Between a strain wave gear and a robot's upper arm runs one short shaft. It carries all the arm's torque and must keep the arm's zero position.

Datum: the face that the arm seats on; plus is toward the gear.
- Arm: 10 mm bore, four M4 screws on a 20 mm circle at 45°, one 3 × 10 dowel on the same circle, half in each part.
- Seal with 28 mm lip, from 11 to 15.
- Two bearings of 25 mm bore; their inner rings and spacer fill 15.07 to 40.93. A nut M25 × 1, 4.5 long, follows.
- Flexing cup of the gear: seat at 46.5, boss 23 mm across and 3 thick, bore 11; six M4 screws, class 12.9 at 4.5 N m, on a 17 mm circle, two 3 × 8 dowels on 18.5 mm. A 2.5 mm clamp disc with the same bore lies on it.
- Torque: 18 N m at peak, 35 in a crash, the gear's momentary limit.
- Greased inside, open air at the arm.
- 36 a year.

One piece from arm to gear leaves no joint that could slip in between. I turn it from 303 stainless, which cuts easily and does not rust where it leaves the seal, and grind the seats of seal, bearings and gear in one holding so that they run true to each other.

The 36 mm flange gives the arm a broad face. The journal is 24.99 mm, so the inner rings slide on and the nut clamps them against the 28 mm seal land.

At the gear end, six M4 screws at 5.6 kN each hold 6 × 5.6 × 0.1 × 8.5 = 28.6 N m by friction, enough for the peak. The crash is beyond that, so two dowels back them up: 35 N m over 18.5 mm is 1.9 kN each. 

A 10.99 mm spigot centres the cup and its disc. On the other end a 9.97 mm spigot centres the arm. A crash may still shift that joint, so the zero is checked afterwards.

The model, in build123d:

```python
"""Output shaft."""

import math
from build123d import *

PITCH = {3: 0.5, 4: 0.7, 5: 0.8, 6: 1, 8: 1.25}
TAP_DRILL = {3: 2.5, 4: 3.3, 5: 4.2, 6: 5, 8: 6.8}
LEAD = 0.5
PILOT_PLAY, CLOSE_PLAY = 0.03, 0.01  # the larger off the arm's spigot, the smaller off the gear's spigot and the bearings' journal
DOWEL_TIGHT = 0.02
MAIN_PRELOAD = 0.13
POST_PIN_L = 16
ARM_T = 16
ARM_PCD = 20
ARM_SPIGOT = 10
ARM_SPIGOT_L = 4
ARM_PIN_D = 3
ARM_PIN_L = 10
MOUNT_PIN_L = 16
MOUNT_PIN_DEPTH, ARM_PIN_DEPTH, POST_PIN_DEPTH = (length / 2 + 1 for length in (MOUNT_PIN_L, ARM_PIN_L, POST_PIN_L))
MAIN_BEARING = (25, 37, 7)
SEAL = (28, 35, 4)
SPACER_L = 12
BEARING_AT = 23
RING_L = 5
SHAFT_NUT_L = 4.5
SHAFT_RUN_OUT = 1.5
RING_AT = BEARING_AT + 2 * MAIN_BEARING[2] + SPACER_L
SHAFT_NUT_AT, BOSS_AT = RING_AT - MAIN_PRELOAD / 2, RING_AT + RING_L + 0.5
SHAFT_FLANGE_D = 36
SHAFT_FLANGE_T = 8
SHAFT_THREAD = 10
DISC_T = 2.5
GEAR_SCREWS = 6
CUP_BOSS = 23
CUP_BOSS_T = 3
CUP_BORE = 11
CUP_PCD = 17
CUP_SCREW, CUP_THREAD, CUP_PIN_D, CUP_PIN_L, CUP_PIN_PCD, CUP_PIN_OUT = 4, 8, 3, 8, 18.5, 2.8  # the boss takes six M4, and two dowels that end just under the clamp disc
CUP_PIN_DEPTH = CUP_PIN_L - CUP_PIN_OUT + 1
HIGH = (Align.CENTER, Align.CENTER, Align.MAX)
FLIP = Rot(180, 0, 0)


def half_section(points):
    """Half of a turned piece, as (diameter, z)."""
    with BuildSketch(Plane.XZ) as half:
        Polygon(*[(d / 2, z) for d, z in points], align=None)
    return half.sketch


def drilled(d, depth, angle=140):
    """A blind hole down from each location, with the drill's point."""
    point = d / 2 / math.tan(math.radians(angle / 2))
    add(Solid.revolve(half_section([(0, 0), (d, 0), (d, -depth), (0, -depth - point)]).face(), 360, Axis.Z), mode=Mode.SUBTRACT)


def drill_depth(thread, depth):
    return depth + 2 * PITCH[thread]


def tapped(thread, depth):
    """A blind tapped hole down from each location."""
    Cylinder(thread / 2, depth, align=HIGH, mode=Mode.SUBTRACT)
    drilled(TAP_DRILL[thread], drill_depth(thread, depth))


def ring(count, pcd, start=0):
    return [(pcd / 2 * math.cos(math.radians(start + 360 * k / count)), pcd / 2 * math.sin(math.radians(start + 360 * k / count))) for k in range(count)]


def at_height(points, z):
    return [(x, y, z) for x, y in points]


SHAFT_END = BOSS_AT - ARM_T / 2
NUT_THREAD = (SHAFT_NUT_AT - SHAFT_RUN_OUT - ARM_T / 2, SHAFT_NUT_AT + SHAFT_NUT_L - ARM_T / 2)  # M25 x 1
JOURNAL_D, CUP_SPIGOT_D, SHAFT_SHOULDER = MAIN_BEARING[0] - CLOSE_PLAY, CUP_BORE - CLOSE_PLAY, BEARING_AT + MAIN_PRELOAD / 2 - ARM_T / 2


def output_shaft_profiles():
    """The arm's side and the gear's side, from the face that the arm seats on."""
    pilot, tip = ARM_SPIGOT - PILOT_PLAY, SHAFT_END + CUP_BOSS_T + DISC_T - LEAD  # the spigot ends below the screws' heads
    return ([(pilot - 2 * LEAD, -ARM_SPIGOT_L), (pilot, LEAD - ARM_SPIGOT_L), (pilot, 0), (SHAFT_FLANGE_D, 0)],
            [(SHAFT_FLANGE_D, SHAFT_FLANGE_T), (SEAL[0], SHAFT_FLANGE_T), (SEAL[0], SHAFT_SHOULDER - 0.8), (SEAL[0] - 0.6, SHAFT_SHOULDER), (JOURNAL_D, SHAFT_SHOULDER),
             (JOURNAL_D, NUT_THREAD[1] - LEAD), (JOURNAL_D - 2 * LEAD, NUT_THREAD[1]), (CUP_BOSS, NUT_THREAD[1]), (CUP_BOSS, SHAFT_END),
             (CUP_SPIGOT_D, SHAFT_END), (CUP_SPIGOT_D, tip - LEAD), (CUP_SPIGOT_D - 2 * LEAD, tip)])


def solid_profile(points):
    return [(0, points[0][1]), *points, (0, points[-1][1])]


ARM_SCREWS, ARM_PIN_AT = ring(4, ARM_PCD, 45), (-ARM_PCD / 2, 0)
CUP_SCREWS, CUP_PINS = ring(GEAR_SCREWS, CUP_PCD), ring(2, CUP_PIN_PCD, 90)

with BuildPart() as shaft:
    revolve(half_section(solid_profile(sum(output_shaft_profiles(), []))), Axis.Z)
    with Locations(*at_height(CUP_SCREWS, SHAFT_END)):
        tapped(CUP_SCREW, CUP_THREAD)
    with Locations(*at_height(CUP_PINS, SHAFT_END)):
        drilled(CUP_PIN_D - DOWEL_TIGHT, CUP_PIN_DEPTH)
    with Locations(*[Pos(p) * FLIP for p in ARM_SCREWS]):
        tapped(4, SHAFT_THREAD)
    with Locations(Pos(ARM_PIN_AT) * FLIP):
        drilled(ARM_PIN_D - DOWEL_TIGHT, ARM_PIN_DEPTH)

result = shaft.part
```
